- Carries a trimmer's thumb button and panel through a slit in the body and takes the switch's knob along.
- Datum: button centre at "off"; depths forward from the body's axis.
- Body wall: inside radius 9.3, outer bed radius 11. Slit 11.7 x 4 mm, round ends, upright, its middle 1.0 above the datum.
- Panel: back radius 11.1; it rides on the bed and must not be clamped to it.
- Button: two 1.8 mm pegs, 3 above and below the datum, headed 3.2 x 0.85 behind this part.
- Knob: 2 x 2, centred 8.6 below the datum, standing from depth 2.2 to 7.2. Its own detent must finish its 2 mm stroke.
- Room: motor flat at depth 6 from 0.8 below the datum upward; way 7.6 wide; a rib 11.9 below.
- Thumb force 3 N, which the switch must not take at the ends. 300,000 a year.

It rubs on the body without grease, so I mould it in acetal. The body is a plate of 17 x 7 mm with a flat back at depth 7.4. The peg heads then end at 6.55, clear of the motor. Its front follows the wall with 0.2 mm to spare.

Two bosses of 3.7 mm, 6 mm apart, run in the slit. Together they are 9.7 mm long, which leaves exactly the 2 mm stroke, and the slit's ends take the thumb. They reach radius 11.1, so the pegs clamp the panel against them and not against the bed, which it clears by 0.1 mm. The thumb closes this gap, and the panel then slides on the bed.

The knob's socket is a 4.8 mm square block that reaches in to depth 4.5 and overlaps the knob by 2.7 mm. Along the stroke it has 0.25 mm of play each side, so the detent can pull the knob home. It is narrowest at its mouth, and therefore pushes low on the knob, where it tilts it least.

CAD program (CadQuery, mm):

```python
"""Slider."""

import math

import cadquery as cq

FRONT = "XZ"  # its normal points at the user; a "depth" is measured from the axis along it
WALL = 1.2
PLAY = 0.1
SLEEVE_D = 23
SLEEVE_WALL = 0.8
CUTOUT_L = 30
BUTTON_Z = 75.4
RIM_DEPTH = 12.7
STROKE = 2
PEG_D = 1.8
PEG_PITCH = 6
BOSS_D = 3.7
SLIDER_W, SLIDER_DEPTH, FORK_W, FORK_DEPTH = 7, 7.4, 4.8, 4.5
FORK_PLAY = 0.25  # each side of the knob: the slit's ends stop the thumb, and the switch's detent takes the knob home
BED_R = 11  # the panel rides on a raised bed of the chassis, which keys and stops the sleeve by its cutout
SWITCH_Z = 67.8
KNOB = 2
KNOB_Z = SWITCH_Z - STROKE / 2  # off
GLUE_GAP = 0.2
BODY_R = SLEEVE_D / 2 - SLEEVE_WALL - GLUE_GAP
ROOM_R = BODY_R - WALL


def peg_circles(diameter, depth=0):
    return cq.Workplane(FRONT).workplane(offset=depth).rarray(1, PEG_PITCH, 1, 2).circle(diameter / 2)


def knob_socket():
    """It is narrowest at its mouth, so that it bears low on the knob."""
    width, height = KNOB + 6 * PLAY, KNOB + 2 * FORK_PLAY
    length = ROOM_R - FORK_DEPTH
    flare = 2 * length * math.tan(math.radians(2))
    return (
        cq.Workplane(FRONT)
        .workplane(offset=FORK_DEPTH)
        .center(0, KNOB_Z - BUTTON_Z)
        .rect(width, height)
        .workplane(offset=length)
        .rect(width + flare, height + flare)
        .loft()
    )


def cylinder(radius):
    return cq.Workplane("XY").cylinder(2 * CUTOUT_L, radius)


knob = KNOB_Z - BUTTON_Z
bottom, top = knob - FORK_W / 2, PEG_PITCH
fork = (
    cq.Workplane(FRONT)
    .workplane(offset=FORK_DEPTH)
    .center(0, knob)
    .rect(FORK_W, FORK_W)
    .extrude(SLIDER_DEPTH - FORK_DEPTH)
    .edges("|Y")
    .fillet(0.6)
)
slider = (
    cq.Workplane(FRONT)
    .workplane(offset=SLIDER_DEPTH)
    .center(0, (bottom + top) / 2)
    .rect(SLIDER_W, top - bottom)
    .extrude(ROOM_R)
    .edges("|Y")
    .fillet(1)
    .intersect(cylinder(ROOM_R - 2 * PLAY))
    .union(peg_circles(BOSS_D, SLIDER_DEPTH).extrude(ROOM_R))  # the bosses run in the slit and carry the panel
    .intersect(cylinder(BED_R + PLAY))
    .union(fork)
    .cut(knob_socket())
    .cut(peg_circles(PEG_D + 2 * PLAY).extrude(RIM_DEPTH))
)

result = slider
```
